12,000 of these a year, four in each rotary table. The seal sits at the end of an air piston and holds 0.2 to 1.0 MPa from one side only; behind it is a greased gear room without pressure.

From the piston's shoulder outward, the seat is 15 mm in diameter and 3.5 mm long, ending at a flat retainer. The shoulder is 20.7 mm in diameter, with a 0.3 mm chamfer at its edge, and the reamed bore 21 mm. The seal must close both on the seat and in the bore.

It slides up to 28.6 mm per swing at about 70 mm/s on average. The air carries no oil, so the only lubricant is the grease put in at assembly. Keep friction low: all the drive's losses together may take only a tenth of its force. The room is at 5 to 50 °C.

Pressure comes from one side only, so a U-shaped lip seal fits: the air itself spreads the lips, and contact is light when pressure is low. An O-ring would need a much firmer constant squeeze and drag more at every pressure. Nitrile suits the grease and the temperature, and is pressed in a two-plate mould.

The heel is solid for 1.4 mm. Its back measures 15 to 20.7 mm across, like the seat and the piston. The shoulder's flat ends at 20.1 mm, so pressure presses the heel's rim onto the chamfer, but 1 MPa can't push it far into the 0.15 mm gap beside the piston. The heel widens from its back to 14.8 mm inside and 21.1 mm outside where the lips part. There the solid rubber is squeezed by 0.15 mm, which adds some drag at every pressure. From there two lips open toward the air. Free, they reach 21.5 mm outside and 14.5 mm inside, 0.25 mm beyond bore and seat on each side. That seals them before pressure builds up. They are 0.9 mm thick at the edge.

At 3 mm long in a 3.5 mm seat, the seal is not pinched by the retainer. Its friction is to be tested.

CAD program (FreeCAD, mm):

```python
"""Piston seal. A U-cup at its free size; the lips point to +z, toward the air."""

import FreeCAD as App
import Part
from FreeCAD import Vector

BORE_D = 21
PISTON_D = 20.7
SEAL_SEAT_D = 15
SEAL_W, SEAL_FLARE, SEAL_LIP, SEAL_HEEL = 3, 0.25, 0.9, 1.4


def turned(profile):
    """A solid of revolution from (radius, height) corners."""
    points = [Vector(r, 0, h) for r, h in profile]
    face = Part.Face(Part.makePolygon(points + points[:1]))
    return face.revolve(Vector(0, 0, 0), Vector(0, 0, 1), 360)


inner, outer = SEAL_SEAT_D / 2 - SEAL_FLARE, BORE_D / 2 + SEAL_FLARE
middle = (inner + outer) / 2

result = turned([
    (SEAL_SEAT_D / 2, 0), (PISTON_D / 2, 0), (outer, SEAL_W), (outer - SEAL_LIP, SEAL_W), (middle + SEAL_LIP / 2, SEAL_HEEL),
    (middle - SEAL_LIP / 2, SEAL_HEEL), (inner + SEAL_LIP, SEAL_W), (inner, SEAL_W)])
Part.show(result)
```
